We need a flat, sealed seat on the side of a round column. Each robot has two: one plate carries the cable sockets, the other an air hose, and the second also comes off when a battery is changed. That makes 400 a year.

The column is an aluminium tube, 224 mm outside. Its window is 68 mm wide and 44 mm high with 6 mm corners, centred 45 mm above the robot's mounting face. The plate is stainless steel, 84 × 60 × 4 mm, with four 3.4 mm holes at 75 × 51 mm. It has to lie metal to metal on its seat.

Keep between 12 and 77 mm above the mounting face, as a sleeve comes down to the upper limit, and within 48 mm either side of the window's middle.

Water, slurry and dilute cleaners splash the outside at 15 to 40 °C, and we ask for IP54. The only loads are pulls on plugs and hose.

A flat plate can't seal on a 224 mm tube, so this frame turns the curve into a flat. It is milled from 6061-T6, which can be welded to the aluminium column. The back is a saddle of 112 mm radius that lies on the tube all round the window, ready for the weld.

Outline and opening follow the plate and the window: 84 × 60 mm outside, 68 × 44 mm inside, which leaves an 8 mm rim. The flat stands 120 mm from the column's axis. The frame is therefore 8 mm deep at its middle and about 16 mm at its sides.

The M3 threads sit in the corners, where there is 14.5 mm of depth. With their core holes they need just over 10 mm, which the middle of the rim doesn't have.

An O-ring groove, 2.5 mm wide and 1.5 mm deep, runs inside the screws. It squeezes a 2 mm cord by 25% while the plate rests on metal.

The model, in FreeCAD:

```python
"""Connector box.

The origin is the middle of the flat; z points away from the column and y up it, so the robot's mounting face lies at y = -45.
"""

import FreeCAD as App
import Part
from FreeCAD import Vector

PITCH = {2: 0.4, 2.5: 0.45, 3: 0.5, 4: 0.7, 5: 0.8, 6: 1, 10: 1}
MID_GAP = 1.5
MID_GROOVE = 2.5
COLUMN_D = 224
BOX_FACE = 120
BOX_W = 84
BOX_H = 60
BOX_RIM = 8
BOX_RING_OUT = 2.5


def corners(width, depth):
    return [(i * width / 2, j * depth / 2) for i in (-1, 1) for j in (-1, 1)]


PANEL_HOLES = corners(BOX_W - BOX_RIM - 1, BOX_H - BOX_RIM - 1)


def rounded(size, radius, z0, z1):
    """A block centred on the z axis, with its upright edges rounded."""
    width, depth = size
    block = Part.makeBox(width, depth, z1 - z0, Vector(-width / 2, -depth / 2, z0))
    # Only the upright edges have their centres at mid height
    upright = [e for e in block.Edges if abs(e.CenterOfMass.z - (z0 + z1) / 2) < 1e-4]
    return block.makeFillet(radius, upright)


def drill(points, z, d, depth, point=False):
    tools = []
    for x, y in points:
        tool = Part.makeCylinder(d / 2, depth, Vector(x, y, z - depth))
        if point:
            tip = 0.3 * d
            tool = tool.fuse(Part.makeCone(0, d / 2, tip, Vector(x, y, z - depth - tip)))
        tools.append(tool)
    return tools


def tap(points, z, thread, depth, run_out=3):
    """A blind thread, with its core hole so many pitches deeper."""
    return (drill(points, z, thread, depth)
            + drill(points, z, thread - PITCH[thread], depth + run_out * PITCH[thread], point=True))


def ring_groove(size, radius, z, width, depth):
    """An O-ring's groove along the edge of an outline, sunk into a face that looks up."""
    outer = rounded([side + width for side in size], radius + width / 2, z - depth, z)
    inner = rounded([side - width for side in size], radius - width / 2, z - depth, z)
    return outer.cut(inner)


BOX_WINDOW, BOX_CORNER = (BOX_W - 2 * BOX_RIM, BOX_H - 2 * BOX_RIM), 6
BOX_RING = [side + 2 * BOX_RING_OUT for side in BOX_WINDOW]

box = rounded((BOX_W, BOX_H), 5, -20, 0)
box = box.cut(rounded(BOX_WINDOW, BOX_CORNER, -20, 0))
# The column runs along y, past both ends of the box
box = box.cut(Part.makeCylinder(COLUMN_D / 2, 2 * BOX_H, Vector(0, -BOX_H, -BOX_FACE), Vector(0, 1, 0)))
box = box.cut(ring_groove(BOX_RING, BOX_CORNER + BOX_RING_OUT, 0, MID_GROOVE, MID_GAP))
for tool in tap(PANEL_HOLES, 0, 3, 8):
    box = box.cut(tool)

result = box
Part.show(result)
```
